This part is the pelvis of a small two-legged robot: it joins the two hips, houses the battery above them and carries a circuit board over the battery. Measured from the point midway between the hips, each leg offers a face 43 mm across, flat over the middle 35 mm, and 20 mm front to back, centred 35 mm to the side, with four M3 threads on a 10 mm square that are screwed from above; the board needs four M3 fixings 20.5 mm to each side, 5 mm ahead and 22.5 mm behind, and a flat lead 8.4 mm wide must pass up to it behind the battery, 7 mm left of the middle. The battery is up to 90 x 35 x 19 mm, goes in from the front and sits on 3 mm pads, a jammed hip puts 1.5 N m on one leg's face about the side-to-side axis, and 500 are needed a year.

One folded channel does all three jobs: the lower flange takes the legs, the upper one the board, and the open front admits the battery. It is 2 mm aluminium 5052-H32, laser-cut.

Inside height is 24 mm, against 19 + 3 = 22 for battery and pads. The 44 mm depth leaves 42 mm in front of the web, enough for the 35 mm battery and the lead, and the length is 95 mm. So deep and narrow a U doesn't suit a press brake, so it is folded over a mandrel.

The hip holes repeat in the upper flange at 3.4 mm, so a hex driver reaches straight down to the screws. The board's four holes are tapped M3. A 12 mm slot through the upper rear bend lets the lead out.

With a hip jammed, the 30 mm of flange on the flat of the leg's face, less 6.8 mm for the two rear screw holes, sees 6 x 1500 / (23.2 x 2²) = 97 MPa, against 193 at yield.

The model, in FreeCAD:

```python
"""Top bracket. The web's back lies on z = 0, 34 behind the hips; +z is forward, +x up (the top flange) and +y right.
The flanges' holes are placed from the point midway between the hips, with x to the rear and y to the right."""

import FreeCAD as App
import Part
from FreeCAD import Vector

SHEET = 2
BEND_R = 2
CHEEK_W = 20
EYE_D = 8  # centre hole of every screw pattern
WEB_PITCH = 10  # side of the square of four screw holes in each pattern
M3 = 3
TOP_L, TOP_DEPTH, TOP_H, TOP_R = 95, 44, 28, 4
TOP_CLEAR = 3.4  # also passes the hex driver down to the hip screws
TOP_SINGLE_Y = 14
TOP_SPARE_Y, TOP_SPARE_D = 25, 2.5
MOUNT_X, MOUNT_Y = (-5, 22.5), 20.5  # tapped M3 in the top flange
SLOT_Y, SLOT_W, SLOT_WEB, SLOT_FLANGE, SLOT_R = -7, 12, 5, 7, 1  # the lead's way out through the upper bend
LEG_SPACING = 70
SQUARE = [(i * WEB_PITCH / 2, j * WEB_PITCH / 2) for i in (-1, 1) for j in (-1, 1)]
TOP_PATTERNS = (-LEG_SPACING / 2, 0, LEG_SPACING / 2)
TOP_BACK = TOP_DEPTH - CHEEK_W / 2  # the web's outer face behind the hips
MOUNTS = [(x, j * MOUNT_Y) for x in MOUNT_X for j in (-1, 1)]
TOP_SINGLES = [(0, j * TOP_SINGLE_Y) for j in (-1, 1)]
TOP_SPARES = [(MOUNT_X[1], j * TOP_SPARE_Y) for j in (-1, 1)]

X, Y, Z = Vector(1, 0, 0), Vector(0, 1, 0), Vector(0, 0, 1)


def rounded_box(length, width, height, corner, radius, axis):
    """A box from its low corner, with the four edges along the axis rounded."""
    box = Part.makeBox(length, width, height, corner)
    edges = [e for e in box.Edges if abs(e.tangentAt(e.FirstParameter).dot(axis)) > 0.99]
    return box.makeFillet(radius, edges)


def u_channel(span, height, length):
    """A U on z = 0, open upward, running along y and centred on it."""
    corner = Vector(-span / 2, -length / 2, 0)
    outer = rounded_box(span, length, 2 * height, corner, BEND_R + SHEET, Y)
    inner = rounded_box(span - 2 * SHEET, length, 2 * height, corner + Vector(SHEET, 0, SHEET), BEND_R, Y)
    return outer.cut(inner).common(Part.makeBox(span, length, height, corner)).removeSplitter()


bracket = u_channel(TOP_H, TOP_DEPTH, TOP_L)
corners = [
    e
    for e in bracket.Edges
    if e.CenterOfMass.z > TOP_DEPTH - 0.01 and abs(e.CenterOfMass.y) > TOP_L / 2 - 0.01
]
bracket = bracket.makeFillet(TOP_R, corners)

patterns = [(0, y, EYE_D) for y in TOP_PATTERNS]
patterns += [(i, y + j, TOP_CLEAR) for y in TOP_PATTERNS for i, j in SQUARE]

# through both flanges
holes = patterns + [(x, y, TOP_SPARE_D) for x, y in TOP_SINGLES + TOP_SPARES]
holes += [(x, y, M3) for x, y in MOUNTS]
cutters = [Part.makeCylinder(d / 2, 2 * TOP_H, Vector(-TOP_H, y, TOP_BACK - x), X) for x, y, d in holes]

# the slot, in the top flange and in the web
bend = BEND_R + SHEET
slot_flange = rounded_box(
    bend, SLOT_W, 2 * SLOT_FLANGE, Vector(TOP_H / 2 - bend, SLOT_Y - SLOT_W / 2, -SLOT_FLANGE), SLOT_R, X
)
slot_web = rounded_box(
    2 * SLOT_WEB, SLOT_W, bend, Vector(TOP_H / 2 - SLOT_WEB, SLOT_Y - SLOT_W / 2, 0), SLOT_R, Z
)

# through the web
cutters += [Part.makeCylinder(d / 2, SHEET, Vector(x, y, 0), Z) for x, y, d in patterns]

bracket = bracket.cut(slot_flange).cut(slot_web).cut(cutters)

result = bracket.removeSplitter()
Part.show(result)
```
